At three joints of a palletizing robot's levelling linkage a link's eye hangs beside a single lug, and this pin carries it from that one side. Taking the lug's outer face as datum, the lug is bored 50 mm and is 70 mm long, with six M8 threads on a 70 mm circle in that face; a lip seal of 50 mm bore runs from 73 to 81 mm, and two taper bearings of 40 mm bore fill the length from 82 to 126 mm, to be clamped by a 1 mm shim and an end washer with one M10 screw. The worst load is 65 kN across the pin at 104 mm, when a stop is hit, and 900 are needed a year.

With no support beyond the eye, this is a cantilever. The critical place is the step down to the bearings, 22 mm from the load: 65 kN x 22 mm = 1.43 kN m, which at 40 mm diameter is 228 MPa. At the lug's mouth, with 50 mm diameter and a 34 mm lever, it is 180. Mild steel would be at its yield, so I take heat-treated 42CrMo4.

The 50 mm part is 82 mm long and fills the whole lug. Its end is the shoulder for the first bearing, coned at the edge for the seal. The 40 mm seat ends at 127 mm, level with the shim, so the shim's thickness sets the preload once the washer is pulled tight.

An 88 mm flange holds the pin in the lug, and an M10 thread in it takes a puller. Both seats are turned in one chucking, so the bearings run true to the lug.

The part in CadQuery (millimetres):

```python
"""Link pin."""

import cadquery as cq

PLAY = 0.04
SLIP = 0.03
EYE_HALF, EYE_SHOULDER, EYE_GAP = 32, 3, 2
PIN_D, PIN_FLANGE, PIN_LUG = 50, (88, 10), 70
SHIM = 1  # nominal: picked at assembly to preload each pair of taper bearings
TAPER_BORE, TAPER_WIDE = 40, 19  # 32008
PITCHES = {10: 1.5}
CLEARANCE = {8: 9}
HEADS = {8: 13}  # ISO 4762: head

BEARING_PAIR = 2 * (TAPER_WIDE + EYE_SHOULDER)
EYE_MOUTH = EYE_HALF - BEARING_PAIR / 2
PIN_SHOULDER = PIN_LUG + EYE_GAP + EYE_MOUTH
PIN_END = PIN_SHOULDER + BEARING_PAIR + SHIM
SMALL_SEAT = TAPER_BORE - SLIP


def tapped(m, thread):
    """The cutter of a blind tapped hole, going down from the origin."""
    pitch = PITCHES[m]
    d, deep = m - pitch, thread + 3 * pitch
    return (
        cq.Workplane("XZ")
        .polyline([(0, -deep - 0.3 * d), (d / 2, -deep), (d / 2, -thread), (m / 2, -thread), (m / 2, 0), (0, 0)])
        .close()
        .revolve(360, (0, 0, 0), (0, 1, 0))
    )


seat_r, pin_r, flange_r = SMALL_SEAT / 2, (PIN_D - PLAY) / 2, PIN_FLANGE[0] / 2
flange_t = PIN_FLANGE[1]
edge, rim = 0.6, 1.5  # chamfers

section = [
    (0, -PIN_END),
    (seat_r - edge, -PIN_END),
    (seat_r, -PIN_END + edge),
    (seat_r, -PIN_SHOULDER),
    # A cone leads the lip seal onto a pin's shoulder.
    (pin_r - 1, -PIN_SHOULDER),
    (pin_r, -PIN_SHOULDER + 2),
    (pin_r, 0),
    (flange_r - edge, 0),
    (flange_r, edge),
    (flange_r, flange_t - rim),
    (flange_r - rim, flange_t),
    (0, flange_t),
]

link_pin = cq.Workplane("XZ").polyline(section).close().revolve(360, (0, 0, 0), (0, 1, 0))

# flange screws
link_pin = (
    link_pin.faces(">Z")
    .workplane(origin=(0, 0, flange_t))
    .polarArray(70 / 2, 0, 360, 6)
    .cboreHole(CLEARANCE[8], HEADS[8] + 1, 5)
)

puller_hole = tapped(10, 15).translate((0, 0, flange_t))
pin_end_hole = tapped(10, 22).rotate((0, 0, 0), (1, 0, 0), 180).translate((0, 0, -PIN_END))

result = link_pin.cut(puller_hole).cut(pin_end_hole)
```
